The top of a small drone's mast needs a light fairing in front of it. Measured forward from the fan axis and up from the ground, the sleeve on the mast has its front face at 14.6 mm at a height of 350 mm, and leans back 15°. The sleeve is 11.4 mm wide, and its front face ends at about 396 mm. Below, the fairing stands on the flat top of a 10 mm thick panel that reaches 48 mm forward at 350 mm height. The whole craft must stay under 450 mm. Air meets the fairing at up to about 25 m/s, also from the side, and hands will knock it. Yearly need: three.

At 25 m/s the air's pressure is about 375 Pa. On a side area of some 1,140 mm² that is 0.4 N, so stiffness hardly matters and mass does. I take 8 mm rigid foam, narrower than both the sleeve and the panel below, so that it overhangs neither.

The outline has four straight sides. The back follows the sleeve's 15° lean and the foot sits on the panel, which gives two glued edges at an angle to each other. The front slopes from 44 mm forward at the foot to 14 mm at the tip, 403 mm above the ground. Only the last 7 mm stand above the sleeve without support.

The front edge is rounded at 3 mm on both faces, which leaves a 2 mm flat. Routing from both faces cuts outline and rounding, and a film covering protects the foam from knocks.

The part in CadQuery (millimetres):

```python
"""Nose strip."""

from math import cos, radians, tan
import cadquery as cq

MAST_LEAN = 15
MAST_FOOT = (0, -58, 166)
SLEEVE_W = 11.4
NOSE_T, NOSE_ROUND, NOSE_EDGE = 8, 3, ((44, 350), (14, 403))


def before_mast(z, clear):
    """(radius, height) of the point that stands clear in front of the mast's axis."""
    axis_y = MAST_FOOT[1] + (z - MAST_FOOT[2]) * tan(radians(MAST_LEAN))
    return (-axis_y + clear / cos(radians(MAST_LEAN)), z)


def local(point, origin):
    return (point[0] - origin[0], point[1] - origin[1])


def round_leading_edge(part, a, b, radius):
    """Rounds both faces' edges along the line from a to b."""
    x, y = (a[0] + b[0]) / 2, (a[1] + b[1]) / 2
    top = cq.selectors.NearestToPointSelector((x, y, NOSE_T / 2))
    bottom = cq.selectors.NearestToPointSelector((x, y, -NOSE_T / 2))
    return part.edges(top + bottom).fillet(radius)


def nose_plan():
    """X forward, Y up, origin at the lower front corner."""
    points = [*NOSE_EDGE, *[before_mast(z, SLEEVE_W / 2) for _, z in NOSE_EDGE[::-1]]]
    return cq.Workplane("XY").polyline([local(p, NOSE_EDGE[0]) for p in points]).close()


nose = nose_plan().extrude(NOSE_T / 2, both=True)
nose = round_leading_edge(nose, (0, 0), local(NOSE_EDGE[1], NOSE_EDGE[0]), NOSE_ROUND)

result = nose
```
